This part joins a drone's arm to its lift motor and houses the speed controller. Datum: arm axis under the rotor; x outward, z up the rotor axis.

- Arm: 50 mm tube from inboard, ending at x −170, cross-drilled 5.1 mm along z at x −195.
- Motor: 96 mm foot on z 32, 44 mm pilot, M6 threads on an 80 mm circle at 60, 120, 240 and 300°.
- Controller lid: 172 × 80 mm over a 3 mm foam gasket, pressed to 2 mm, on y −50, centred at x −136, holes at ±80, ±34. Its 144 × 68 mm board faces inward.
- Below, on z −36: nozzle hangers at x 0 and −232, holes ±10.5 for M5; M5 hose-tee stud at x −116.
- Covers: M4 at x 31, y ±32, z −14.
- Leads: a 13.2 mm bundle from the arm tube to the controller; three of 7.2 mm to the motor at x −65; 4.6 mm to each nozzle.

Water runs down the hollow motor shaft; +y is the low side. Thrust 520 N, torque 33 N m. Outdoors; 6,000 a year.

Tube socket, motor seat and controller housing lie close together, so one hollow casting replaces a bolted stack. A356 is gravity die-cast and heat-treated to T6 for strength under the changing thrust.

The controller tub opens toward −y, and so does the half-round hollow beneath the motor; both cores pull out that way. One slide forms the tube socket, bored to 50.4 mm for a 0.2 mm bond line inside a 3.3 mm wall.

Milling is kept to fits and seats:
- The motor seat is faced at z 32, with 5.5 mm of metal under the M6 heads.
- The tub's rim is faced at y −50, so that the lid can seal.
- The hanger pads are faced at z −36.

A 20 mm hole passes the motor leads. One 10 mm drilling from the nose also opens the tub's end wall for a nozzle lead. In the pilot, a 6 mm hole at y 17 drains the shaft's water on the low side.

The part in CadQuery (millimetres):

```python
"""Motor mount A."""

import math
import cadquery as cq

X, Y, Z = cq.Vector(1, 0, 0), cq.Vector(0, 1, 0), cq.Vector(0, 0, 1)
BOTH = (1, -1)
PITCH = {3: 0.5, 4: 0.7, 5: 0.8, 6: 1.0, 8: 1.25, 10: 1.5}
TAP_DRILL = {3: 2.5, 4: 3.3, 5: 4.2, 6: 5.0, 8: 6.8}
CLEAR = {3: 3.4, 4: 4.5, 5: 5.5, 6: 6.6}
SHUT_OFF = 3  # degrees from the pull, where the halves of a tool close on each other
ARM_L = 765
SOCKET_D = 50.4  # leaves a bond line of 0.2
TUBE_START, TUBE_L = 45, 550
ROOT_BOSS = 31
SLEEVE_R, SLEEVE_END, MOUNT_BOLT_X, MOUNT_NOSE = 28.5, -248, -195, 37
SLEEVE_SEAT = TUBE_START + TUBE_L - ARM_L
ESC_X = -136
ESC_L = 172
ESC_H = 80
ESC_RIM = 50
RIM_STOCK = 1.2
ESC_SCREWS = [(x, y) for x in (-80, 80) for y in (-34, 34)]
MOUNT_TOP, MOUNT_UNDER, PAD_Z, PILOT_D, LEAD_X, LEAD_HOLE, PORT_D = 32, 26.5, -36, 44, -65, 20, 10
MOTOR_PCD, MOTOR_SCREW_ANGLES = 80, (60, 120, 240, 300)
CARRIER_R = 48
BOWL_SCREWS = [(0, CARRIER_R, 50), (31, 32, -14)]
NOZZLE_X = (0, -232)
HANGER_SCREW = 10.5
TEE_X = sum(NOZZLE_X) / 2


def tan(angle):
    return math.tan(math.radians(angle))


def section(y, x0, x1, z0, z1, r=0):
    """A rectangle across y, with rounded corners."""
    wire = cq.Wire.makePolygon([cq.Vector(x0, y, z0), cq.Vector(x1, y, z0), cq.Vector(x1, y, z1), cq.Vector(x0, y, z1)], close=True)
    return wire.fillet2D(r, wire.Vertices()) if r else wire


def loft(*sections):
    return cq.Solid.makeLoft([section(*s) for s in sections], True)


def pad(x0, x1, z0, z1, r, start, end, draft):
    """A block along y that narrows by its draft from start to end."""
    by = abs(end - start) * tan(draft)
    return loft((start, x0, x1, z0, z1, r), (end, x0 + by, x1 - by, z0 + by, z1 - by, max(r - by, 0.3) if r else 0))


def slab(x0, x1, y0, y1, z0, z1):
    return cq.Workplane("XY", origin=(x0, y0, z0)).box(x1 - x0, y1 - y0, z1 - z0, centered=False)


def boss(at, along, d, length, draft=0):
    if draft:
        return cq.Solid.makeCone(d / 2, d / 2 - length * tan(draft), length, cq.Vector(*at), along)
    return cq.Solid.makeCylinder(d / 2, length, cq.Vector(*at), along)


def bore(at, along, d, depth, tap=0, tap_depth=0):
    r = d / 2
    mouth = [(tap / 2, 0), (tap / 2, tap_depth), (r, tap_depth)] if tap else [(r, 0)]
    tool = (
        cq.Workplane("XZ")
        .polyline([(0, 0), *mouth, (r, depth), (0, depth + 0.6 * r)])
        .close()
        .revolve(360, (0, 0, 0), (0, 1, 0))
    )
    return tool.val().moved(cq.Location(cq.Plane(at, None, along)))


def tapped(at, along, m, depth, through=False):
    depth += 2.2 * PITCH[m] * through
    return bore(at, along, TAP_DRILL[m], depth + (1.6 if through else 3) * PITCH[m], tap=m, tap_depth=depth)


MOTOR_SCREWS = [(MOTOR_PCD / 2 * math.cos(math.radians(a)), MOTOR_PCD / 2 * math.sin(math.radians(a))) for a in MOTOR_SCREW_ANGLES]
PLATE_EDGE, PAD_HALF = -CARRIER_R - 0.6, 17
MOUNT_STEP = ESC_X + ESC_L / 2 + 0.6  # a low ledge at the tub's end carries the step in the die's parting
PILOT_DRAIN_Y, PILOT_DRAIN_D = 17, 6  # on the low side: what runs down the hollow shaft drips out beside the half-round hollow
MOUNT_HOLES = [
    bore((SLEEVE_END - 2, 0, 0), X, SOCKET_D, SLEEVE_SEAT - SLEEVE_END + 2),
    *[bore((x, y, MOUNT_TOP), -Z, CLEAR[6], 8) for x, y in MOTOR_SCREWS],
    bore((0, PILOT_DRAIN_Y, MOUNT_TOP), -Z, PILOT_DRAIN_D, 7.5),
    *[tapped((ESC_X + x, -ESC_RIM, z), Y, 4, 10) for x, z in ESC_SCREWS],
    *[tapped((x + s * HANGER_SCREW, 0, PAD_Z), Z, 5, 11.2, True) for x in NOZZLE_X for s in BOTH],
    *[bore((x, 0, PAD_Z), Z, PORT_D, 14) for x in NOZZLE_X],
    tapped((TEE_X, 0, PAD_Z), Z, 5, 6),
    tapped((MOUNT_BOLT_X, 0, PAD_Z), Z, 5, 11.2, True),
    bore((MOUNT_BOLT_X, 0, ROOT_BOSS), -Z, 5.1, 9),
    *[tapped((BOWL_SCREWS[1][0], s * BOWL_SCREWS[1][1], BOWL_SCREWS[1][2]), Y * -s, 4, 8) for s in BOTH],
    bore((MOUNT_NOSE + 1, 0, 6), -X, PORT_D, 96),
]


def trough(start, end):
    """A half-round hollow that opens toward -y."""
    ends = (
        cq.Workplane("XY")
        .polyline([(start - 0.5, -31), (end + 0.5, -31), (end - 0.5, 26), (start + 0.5, 26)])
        .close()
        .extrude(30, both=True)
    )
    return (
        cq.Workplane("YZ", origin=(start - 1, 0, 0))
        .polyline([(-31, -25.6), (25, -24.6), (25, 24.6), (-31, 25.6)])
        .close()
        .extrude(end - start + 2)
        .edges("|X")
        .edges(">Y")
        .fillet(24.6)
        .intersect(ends)
    )


def mount_casting():
    x0, x1 = ESC_X - ESC_L / 2, ESC_X + ESC_L / 2

    room = cq.Workplane(obj=loft(
        (3, x0 + 4, x1 - 4, -23, 23, 3),
        (-24, x0 + 3.5, x1 - 3.5, -36.5, 36.5, 3),
        (-ESC_RIM - 2, x0 + 3, x1 - 3, -37, 37, 3),
    ))
    room = room.cut(boss((SLEEVE_END, 0, 0), X, 2 * SLEEVE_R, SLEEVE_SEAT + 4 - SLEEVE_END))
    room = room.cut(pad(x0, SLEEVE_SEAT + 3, -40, 40, 0, 5, -14, 1))
    for x, z in ESC_SCREWS:
        room = room.cut(pad(ESC_X + x * 1.05 - 9, ESC_X + x * 1.05 + 9, z * 1.12 - 9, z * 1.12 + 9, 5, 4, -ESC_RIM - 3, 1))
    room = room.union(trough(SLEEVE_SEAT + 3, x1 - 4.5))

    outline = [
        (SLEEVE_END - 1.2, 0), (SLEEVE_END - 0.6, -30), (MOUNT_NOSE - 0.9, -30),
        (MOUNT_NOSE - 0.3, 0), (MOUNT_NOSE - 0.9, 30), (SLEEVE_END - 0.6, 30),
    ]
    mount = (
        cq.Workplane("XY")
        .polyline(outline)
        .close()
        .extrude(30, both=True)
        .intersect(boss((SLEEVE_END - 3, 0, 0), X, 2 * SLEEVE_R, 300))
    )
    mount = mount.union(loft(
        (6, x0 + 0.1, x1 - 0.1, -27, 27, 6),
        (-24, x0 - 0.5, x1 + 0.5, -40.5, 40.5, 6),
        (-ESC_RIM - RIM_STOCK, x0, x1, -ESC_H / 2, ESC_H / 2, 6),
    ))
    mount = mount.union(pad(SLEEVE_END - 0.9, x0 + 8, -29.1, 29.1, 0, -24, 0, 1))
    mount = mount.union(loft((0, x1 - 8, MOUNT_NOSE, -28.7, 29.1, 3), (-24, x1 - 8, MOUNT_NOSE - 0.5, -29.2, 28.6, 3)))
    mount = mount.union(loft((0, x1 - 8, MOUNT_STEP + 24 * tan(SHUT_OFF), 27, 29.3), (-24, x1 - 8, MOUNT_STEP, 27, 29.8)))

    plate = (
        cq.Workplane("YZ")
        .polyline([(52, 26.2), (52, 32.6), (0.5, 33.6), (-0.5, 33.6), (-52, 32.6), (-52, 26.2), (0, 25.2)])
        .close()
        .extrude(60, both=True)
        .intersect(boss((0, 0, 0), Z, 2 * CARRIER_R, 40))
    )
    mount = mount.union(plate)

    for x in NOZZLE_X:
        mount = mount.union(pad(max(x - PAD_HALF, SLEEVE_END - 1), x + PAD_HALF, PAD_Z - 1.2, -20, 1, -24, 8, 1))
    mount = mount.cut(pad(NOZZLE_X[1] - 12, x0 - 2, -32.5, -25.5, 2, -24, -13, 2))
    for x, z in ((TEE_X, PAD_Z - 1.2), (MOUNT_BOLT_X, PAD_Z - 1.2), (MOUNT_BOLT_X, ROOT_BOSS + 1.2)):
        mount = mount.union(pad(x - 6.5, x + 6.5, min(z, z * 0.6), max(z, z * 0.6), 1, -19, 6, 1.5))

    mount = mount.cut(room)
    mount = mount.cut(boss((SLEEVE_END - 2, 0, 0), X, 49.2, SLEEVE_SEAT + 6 - SLEEVE_END, 1))
    mount = mount.cut(boss((SLEEVE_END - 2, 0, 0), X, SOCKET_D + 2.6, 4, 25))  # lead-in
    mount = mount.cut(trough(x1 + 1.5, MOUNT_NOSE - 4.5))
    x, y, z = BOWL_SCREWS[1]
    for s in BOTH:
        mount = mount.union(boss((x, 23.5, z), Y * s, 10.5, y - s * 23.5, 1))
    return mount


def make_motor_mount_a():
    mount = mount_casting()
    mount = mount.cut(slab(-300, 100, -ESC_RIM - 10, -ESC_RIM, -60, 60))  # faced for the gasket
    mount = mount.cut(slab(PLATE_EDGE, 60, -60, 60, MOUNT_TOP, 45))
    mount = mount.cut(boss((0, 0, MOUNT_TOP), -Z, PILOT_D, 2.5))
    mount = mount.cut(boss((LEAD_X, 0, 45), -Z, LEAD_HOLE, 25))
    mount = mount.cut(boss((MOUNT_BOLT_X, 0, ROOT_BOSS), Z, 11, 10))
    for x, y in MOTOR_SCREWS:
        mount = mount.cut(boss((x, y, MOUNT_UNDER), -Z, 11, 10))
    mount = mount.cut(slab(-260, 60, -10, 10, -45, PAD_Z))
    mount = mount.cut(slab(-30, 30, -26, 0, -45, PAD_Z))
    mount = mount.cut(boss((NOZZLE_X[1], 0, PAD_Z), -Z, 40, 10))
    for hole in MOUNT_HOLES:
        mount = mount.cut(hole)
    return mount


result = make_motor_mount_a()
```
